A furnace shroud in a vacuum chamber stands on two water tubes and a rod. The rod is in two halves, and this part joins them and trims their total length, which tilts the shroud to aim its beam.

- Both halves are 3 mm rods of 316L on one axis, welded at their far ends, so neither can turn. Their facing ends are 8.2 mm apart.
- Each is threaded for 16 mm from its end. Any standard M3 pitch may be cut.
- A lock nut, 5.5 mm across flats, bears on each end of the part.
- The rod stands 36.9 mm from the line through the tubes. One turn should tilt the shroud by about a quarter of a degree.
- Room: 7 mm diameter.
- Load, with the cell held level: about 70 N along the rod.
- 1e-10 mbar after a 250 °C bakeout, with no trapped gas.

Make 40 a year.

Since neither rod can turn, the sleeve has to do the adjusting, and two pitches make it fine. One end is threaded M3 × 0.5 and the other M3 × 0.35, both right-handed. A turn screws it onto one rod by 0.5 mm and off the other by 0.35 mm, so the length changes by 0.15 mm. Over 36.9 mm that tilts the shroud 0.23°. With 0.5 mm at one end and a plain swivel at the other, a turn would give 0.78°.

It is drawn in 316L, 5.5 mm in diameter to match the nuts, and 30 mm long. The sizes hold, but the steel must change: a sleeve of 316L could seize on the rods, since the threads are of the same steel and must stay free of grease for the vacuum. It should be turned from Nitronic 60, a stainless steel that resists galling. Each rod enters 10.9 mm of a 12.5 mm thread, which leaves at least three turns of trim either way.

A 2.5 mm cross hole at the middle opens the space between the rods to the vacuum and takes a pin for turning. About 10 mm² of steel remains there, so 70 N gives only 7 MPa.

The model, in OpenSCAD:

```openscad
// Coupling.

$fn = 96;

ROD_D = 3;
COUPLING_D = 5.5;
COUPLING_L = 30;
COUPLING_THREAD = 12.5;
COUPLING_VENT = 2.5;
COUPLING_CHAMFER = 0.2;
ROD_PITCH = 0.5;
FINE_PITCH = 0.35;
eps = 0.01;

// A rod with both ends chamfered.
module chamfered_rod(d, l, c) {
    hull() {
        cylinder(d = d - 2 * c, h = l);
        translate([0, 0, c])
            cylinder(d = d, h = l - 2 * c);
    }
}

// Tap drill to the middle, opened to the thread's diameter; goes up from z = 0.
module threaded_bore(pitch) {
    translate([0, 0, -eps]) {
        cylinder(d = ROD_D - pitch, h = COUPLING_L / 2 + eps);
        cylinder(d = ROD_D, h = COUPLING_THREAD + eps);
    }
}

module coupling() {
    difference() {
        chamfered_rod(COUPLING_D, COUPLING_L, COUPLING_CHAMFER);

        threaded_bore(ROD_PITCH);
        translate([0, 0, COUPLING_L])
            mirror([0, 0, 1])
                threaded_bore(FINE_PITCH);

        // vent and tommy hole
        translate([0, 0, COUPLING_L / 2])
            rotate([0, 90, 0])
                cylinder(d = COUPLING_VENT, h = COUPLING_D + 2, center = true);
    }
}

coupling();
```
